When the lifting carriage reaches the bottom, something has to land on a rubber buffer on each column. That is this part. It mounts on the rear face of a carriage plate 8 mm thick.

Datum: that rear face, and the buffer's vertical axis. The column's face is 30 mm behind the plate. The buffer is 25 mm across, with its axis 16.5 mm behind the plate. To one side a rail's flank stands 10 mm from the axis. Directly above sits a guide block; the landing face must be 32 mm below its end.

The landing force is up to 1,320 N, upward. The carriage must not tilt or mark the rail. We need four a year.

A short length of 6061 flat bar is enough: 30 × 20 mm, sawn 27 mm long, tapped in a jig, tumbled and anodised.

The 27 mm reaches over nearly the whole buffer and still leaves 3 mm to the column. The 20 mm width, set 2 mm off the buffer's axis, passes the rail with 2 mm to spare. The 30 mm height fills the space under the guide block but for 2 mm, and gives the joint its depth.

Two M6 threads, 15 mm deep and 14 mm apart one above the other, take screws through the plate. The landing force acts 16.5 mm out, so 1,320 N makes 21.8 N·m. Pivoting on the joint's top edge, the lower screw sees 21,800 × 22 / (8² + 22²) = 875 N, which an M6 takes easily.

The part in build123d (millimetres):

```python
"""Striker. A piece of flat bar; its end z = 0 lies on the carriage plate's rear face, and y points up.

x = 0 is the bar's middle, 2 mm from the buffer's axis on the side away from the rail.
"""

from types import SimpleNamespace as Sizes
from build123d import *

PITCH = {3: 0.5, 4: 0.7, 5: 0.8, 6: 1, 8: 1.25}
CORE = {3: 2.5, 4: 3.3, 5: 4.2, 6: 5, 8: 6.8}  # tap drills
STRIKER = Sizes(w=20, h=30, l=27, u=-22, gap=2, screws=14, thread=15)  # lands on the buffer, beside the rail and under the guide block
DOWN = (Align.CENTER, Align.CENTER, Align.MAX)


def drilled(d, depth):
    """A hole down from each current location."""
    Cylinder(d / 2, depth, align=DOWN, mode=Mode.SUBTRACT)


def tapped(d, depth):
    """A blind thread, with its core hole three pitches deeper."""
    drilled(d, depth)
    drilled(CORE[d], depth + 3 * PITCH[d])


STRIKER_HOLES = [(0, side * STRIKER.screws / 2) for side in (-1, 1)]

with BuildPart() as striker:
    Box(STRIKER.w, STRIKER.h, STRIKER.l, align=DOWN)
    with Locations(*STRIKER_HOLES):
        tapped(6, STRIKER.thread)

result = striker.part
```
